An encoder on a robot's swing axis is driven by a 60-tooth wheel, module 2, 20 degree pressure angle, at 100 mm centre distance. Its pinion is split across its width, and this part is the loose half that takes up the play. It turns on the fixed half's 19.96 mm boss. From the fixed half's face, the wheel's teeth reach 7.5 mm up and a circlip sits at 7.6 mm. Two coil springs, 7 mm across and 20 mm long when fitted, lie opposite each other with their middles 24 mm from the axis, sunk to half their diameter in that face. Each must push the loose half round with 25 N. The pinion turns at up to 165 deg/s in light grease; two are needed yearly.

At 100 mm centres a 60-tooth, module 2 wheel asks for 40 teeth, so this half is a thin gear of 84 mm tip diameter. I turn it from C45 and hob it. It is 7.5 mm thick: it uses all of the wheel's remaining width and keeps 0.1 mm of freedom under the circlip. The 20 mm bore runs on the boss.

Two pockets, 12 mm wide and 3.6 mm deep, take the exposed half of each spring and leave 3.9 mm of metal behind. Each is 23 mm long for a 20 mm spring. One end is pushed, and the other gives 3 mm of free travel for turning the half into mesh.

The springs make 2 x 25 N x 24 mm = 1.2 N m, or 30 N at the teeth. That holds both flanks of the wheel's gap with little wear.

CAD program (CadQuery, mm):

```python
"""Pinion leaf. It stands at its height above the robot's floor: the fixed half's face is at z = 182.5."""

from math import acos, cos, degrees, pi, radians, sin, tan
import cadquery as cq

SENSOR_BACKLASH = 0.08
SENSOR_M = 2
SENSOR_TEETH = (60, 40)
SENSOR_GEAR_Z = (175, 190)
SENSOR_SPLIT, LEAF_BOSS, SPRING_R = sum(SENSOR_GEAR_Z) / 2, 20, 24  # the encoder's pinion is split, and two springs turn its leaf against it
SPRING = {"wire": 0.9, "outer": 7, "active_coils": 9, "free_length": 28, "fitted_length": 20}  # it pushes with 25 N at its fitted length
KEY_ANGLES = (0, 180)


def polar(r, angle):
    return r * cos(radians(angle)), r * sin(radians(angle))


def half_gap(module, teeth, r, backlash):
    """Half the angle of an involute tooth gap at radius r."""
    pitch_r, angle = module * teeth / 2, radians(20)
    here = acos(min(pitch_r * cos(angle) / r, 1))
    return degrees((pi * module / 2 + backlash) / 2 / pitch_r + tan(here) - here - tan(angle) + angle)


def spur_gaps(module, teeth, zs, backlash):
    """The gaps between involute teeth; a tooth points along +x."""
    r = module * teeth / 2
    root, foot = r - 1.25 * module, max(r * cos(radians(20)), r - module)
    flank = lambda s: [polar(q, s * half_gap(module, teeth, q, backlash)) for q in (foot, r, r + 1.1 * module)]
    blend = lambda s: [polar(root + (foot - root) * rise, s * part * half_gap(module, teeth, foot, backlash)) for rise, part in ((0, 0.4), (0.33, 0.82), (1, 1))]
    left, right = blend(1) + flank(1)[1:], blend(-1) + flank(-1)[1:]
    gap = (
        cq.Workplane("XY", origin=(0, 0, zs[0]))
        .moveTo(*right[0])
        .threePointArc(right[1], right[2])
        .threePointArc(right[3], right[4])
        .lineTo(*left[4])
        .threePointArc(left[3], left[2])
        .threePointArc(left[1], left[0])
        .close()
        .extrude(zs[1] - zs[0])
        .val()
    )
    return cq.Workplane("XY").polarArray(0, 180 / teeth, 360, teeth).eachpoint(lambda loc: gap.moved(loc))


SPRING_POCKET = SPRING["outer"] / 2 + 0.1


def spring_pocket(way):
    """Each spring bears on one end of the pinion's pocket, and on the other end of the leaf's."""
    length = SPRING["fitted_length"] + 3
    return (
        cq.Workplane("XY", origin=(SPRING_R, way * 1.5, SENSOR_SPLIT))
        .box(12, length, SPRING_POCKET, centered=(True, True, False))
        .edges("|Z")
        .fillet(2.5)
    )


def make_pinion_leaf():
    tip, zs = SENSOR_M * (SENSOR_TEETH[1] + 2) / 2, (SENSOR_SPLIT, SENSOR_GEAR_Z[1])
    leaf = (
        cq.Workplane("XY", origin=(0, 0, zs[0]))
        .circle(tip)
        .circle(LEAF_BOSS / 2)
        .extrude(zs[1] - zs[0])
        .edges("%CIRCLE")
        .chamfer(0.5)
    )
    leaf = leaf.cut(spur_gaps(SENSOR_M, SENSOR_TEETH[1], zs, SENSOR_BACKLASH))
    for angle in KEY_ANGLES:
        leaf = leaf.cut(spring_pocket(-1).rotate((0, 0, 0), (0, 0, 1), angle))
    return leaf


result = make_pinion_leaf()
```
